Two upright 22 mm posts on a bench mixer are fixed at their feet in a floor plate, and each needs steadying fore and aft by the housing's side wall, 75 mm higher up. From the post's axis, the wall's inner face is nominally 15 mm outward, but folding may shift it by 1 mm either way, and the post's left-right position, set by the floor, must not be disturbed; M6 bolts come through the 2 mm wall 20 mm to the front and rear, 10 mm below the underside of the housing's deck. A 100 N pull at the top of the taller post, 384 mm above the floor, puts about 510 N fore and aft on this part, and 2,000 are needed a year.

The post must be held in one direction and left free in the other, so the guide is a slot, not a round hole. It is 22.2 mm wide, which leaves 0.1 mm each side of the post fore and aft. It is 24.6 mm long towards the wall, which gives 1.3 mm either way and takes up the 1 mm of folding error.

The block is 30 mm wide, so its outer face meets the wall with the slot centred on the post. It is 56 mm long, which leaves 5.9 mm of metal between the slot and each bolt hole. The 15 mm height ends 2.5 mm below the deck.

Two M6 threads, 14 mm deep, take the bolts directly, with no nuts to hold inside the housing. They share the 510 N as about 255 N of shear each.

It is sawn from 6061-T6 bar and milled; the shape is a plain rectangle, which keeps the set-ups few.

The part in build123d (millimetres):

```python
"""Post block. Steadies a post just under the deck; its +x face is bolted to the side wall."""

from build123d import *

WIDTH = 384
SHEET = 2
BOLT_Y = 20
POST_X = 175
BLOCK_BORE, BLOCK_SLOT, BLOCK_L, BLOCK_H, BLOCK_TAP = 22.2, 24.6, 56, 15, 14  # the slot takes up the bent housing's width
BLOCK_W = WIDTH - 2 * SHEET - 2 * POST_X

with BuildPart() as block:
    with BuildSketch():
        Rectangle(BLOCK_W, BLOCK_L)
        SlotOverall(BLOCK_SLOT, BLOCK_BORE, mode=Mode.SUBTRACT)
    extrude(amount=BLOCK_H / 2, both=True)
    with Locations(Plane.YZ.offset(BLOCK_W / 2)), GridLocations(2 * BOLT_Y, 0, 2, 1):
        Hole(3, BLOCK_TAP)
        Hole(2.5, BLOCK_TAP + 4)

result = block.part
```
